- This piece passes a spring's push to the cam of a rope safety lock. It may sit still for months outdoors and must then move at once.
- Heights are above the cam's pivot; the plunger works on an upright axis.
- Guide: a zinc-plated steel bore of 12.1 from 14.9 up to 39.6, where a shoulder opens it to 14.
- Above: a screwed plug with its underside at 63.6.
- Below: the cam's rounded finger, top at 14.6 when armed. It drops 12.5 before the cam bites. The plunger must stop by itself after 20.
- Spring: 9.2 outside diameter, 46 long when armed, seated against the plug. It pushes with 55 N.
- Two per machine, 60 a year.

Corrosion is the main danger, because a stuck plunger disarms the lock. Phosphor bronze does not rust and slides well in the steel bore, so I turn the piece from bar. The bore itself can still rust, and wet bronze hastens that where the zinc is thin or worn. So barrel, bore and spring are coated at assembly with a water-resistant grease that stays soft in frost.

It is a cup. A spring 46 long and 9.2 wide could bow and rub, so a bore of 9.6, drilled flat and 45 deep, surrounds nearly all of it when armed. The floor is 3 thick, which gives the spring its 46 under the plug. The barrel is 12, with 0.1 of play and a 1.2 wall.

With a closed floor the cup couldn't drain. Water that seeps past the plug or condenses inside would stay round the steel spring, and rust it or freeze it fast, so that the lock is disarmed. So a hole of 3 runs through the middle of the floor, inside the spring's coils. The cam's rounded finger touches the tip only along a line, and water gets out beside it.

Water also creeps past the collar and would stand on the guide's shoulder, where ice would hold the collar up. A cross hole of 3 through the barrel, 25 above the tip and so level with the shoulder when armed, lets it into the cup and out through the floor. Both holes are deburred, and kept clear of grease at assembly.

A collar of 13.8 at the top meets the shoulder after the 20 of travel. That puts its underside 45 above the tip. With a 3 thick collar the plunger is 48 long and stays 1 below the plug. At full travel about 24 of the barrel is still guided, twice its diameter.

The part in build123d (millimetres):

```python
"""Lock plunger. z runs up from its tip, which stands 14.6 above the cam's pivot when armed."""

from build123d import *

LEAD_IN = 0.5
PLUNGER_D = 12
PLUNGER_L = 48
PLUNGER_FLOOR = 3
PLUNGER_COLLAR = (13.8, 3)
PLUNGER_TRAVEL = 20
DRAIN = 3  # diameter of the holes through the floor and across the barrel
LOCK_SPRING = 9.2


def outline(points, radius=0):
    """A sketch of straight sides with rounded corners."""
    with BuildSketch(mode=Mode.PRIVATE) as shape:
        area = sum(a[0] * b[1] - a[1] * b[0] for a, b in zip(points, points[1:] + points[:1]))
        Polygon(*(points if area > 0 else points[::-1]), align=None)
        if radius:
            fillet(shape.vertices(), radius)
    return shape.sketch


def turned(profile):
    """Adds the body that a half section (radius, z) sweeps about z."""
    revolve(Plane.XZ * outline(profile), Axis.Z)


r, (collar, thick), bore = PLUNGER_D / 2, PLUNGER_COLLAR, LOCK_SPRING / 2 + 0.2
with BuildPart() as plunger:
    turned([(DRAIN / 2, 0), (r - LEAD_IN, 0), (r, LEAD_IN), (r, PLUNGER_L - thick), (collar / 2, PLUNGER_L - thick), (collar / 2, PLUNGER_L), (bore, PLUNGER_L), (bore, PLUNGER_FLOOR), (DRAIN / 2, PLUNGER_FLOOR)])
    with Locations((0, 0, PLUNGER_L - thick - PLUNGER_TRAVEL)):  # level with the guide's shoulder when armed, which it drains into the cup
        Cylinder(DRAIN / 2, 2 * PLUNGER_D, rotation=(0, 90, 0), mode=Mode.SUBTRACT)

result = plunger.part
```
